Under the mains circuits of a rack instrument, something must keep 240 V parts from the earthed steel floor and side wall. Positions are x from the case's centre plane and y from its rear face, in mm. A power supply covers x 103.6 to 154.4, y 22.2 to 123.8, and a mains board x 167 to 208, y 18 to 118; both lie 4.8 above the floor.

They stand on 5.4 mm posts at (106.8, 25.4), (151.2, 25.4), (106.8, 120.6), (151.2, 120.6), (172, 23), (203, 23) and (187, 88). Earthed screw tips come in from the side wall to x = 210.8 at y = 120, centred 8.3 and 32.3 above the floor. An air duct will be stuck down along x 92 to 100 and 158 to 166. Other parts begin at x = 90, y = 16 and y = 131. The air is dry, up to 60 °C; 4,000 a year.

A sheet of film is enough, since the posts carry the boards and nothing rests on it but the duct's feet. I choose 0.5 mm flame-retardant polycarbonate with an adhesive back. It is cut on a steel-rule die and folded warm over a form.

The floor part runs from x = 91 to 210 and y = 17 to 130, which lies under both circuits and most of the duct's feet and stops 1 mm short of the parts around it. At x = 210 it turns up 34 mm, between the mains board's edge and the screw tips, and reaches past the axis of the upper screws. The fold has a 1 mm inside radius.

Seven holes of 6.2 mm drop over the posts with 0.4 mm all round. They locate the film while it is stuck down, so no marks are needed on the floor.

The part in FreeCAD (millimetres):

```python
"""Insulator. Film under the mains parts, turned up at the side wall."""

import math

import FreeCAD as App
import Part
from FreeCAD import Vector

WIDTH = 432
FAN_X = WIDTH / 2 - 87
MAINS_SCREWS = [(172, 23), (203, 23), (187, 88)]
SUPPLY_AT = (FAN_X, 73)
SUPPLY_PITCH = (44.45, 95.25)
FILM_T, FILM_R, FILM_H, FILM_HOLE = 0.5, 1, 34, 6.2
FILM_X, FILM_Y = (91, 210), (17, 130)


def corners(pitch, at=(0, 0)):
    return [(at[0] + i * pitch[0] / 2, at[1] + k * pitch[1] / 2) for i in (-1, 1) for k in (-1, 1)]


FILM_HOLES = MAINS_SCREWS + corners(SUPPLY_PITCH, SUPPLY_AT)

(left, right), (rear, front) = FILM_X, FILM_Y
bend = FILM_R + FILM_T
centre = Vector(right - bend, rear, bend)
diagonal = Vector(math.sqrt(0.5), 0, -math.sqrt(0.5))

outer_start = Vector(right - bend, rear, 0)
outer_end = Vector(right, rear, bend)
inner_start = Vector(right - FILM_T, rear, bend)
inner_end = Vector(right - bend, rear, FILM_T)

profile = Part.Wire([
    Part.LineSegment(Vector(left, rear, 0), outer_start).toShape(),
    Part.Arc(outer_start, centre + diagonal * bend, outer_end).toShape(),
    Part.LineSegment(outer_end, Vector(right, rear, FILM_H)).toShape(),
    Part.LineSegment(Vector(right, rear, FILM_H), Vector(right - FILM_T, rear, FILM_H)).toShape(),
    Part.LineSegment(Vector(right - FILM_T, rear, FILM_H), inner_start).toShape(),
    Part.Arc(inner_start, centre + diagonal * FILM_R, inner_end).toShape(),
    Part.LineSegment(inner_end, Vector(left, rear, FILM_T)).toShape(),
    Part.LineSegment(Vector(left, rear, FILM_T), Vector(left, rear, 0)).toShape(),
])
film = Part.Face(profile).extrude(Vector(0, front - rear, 0))
holes = [Part.makeCylinder(FILM_HOLE / 2, 3 * FILM_T, Vector(x, y, -FILM_T)) for x, y in FILM_HOLES]

result = film.cut(holes)
Part.show(result)
```
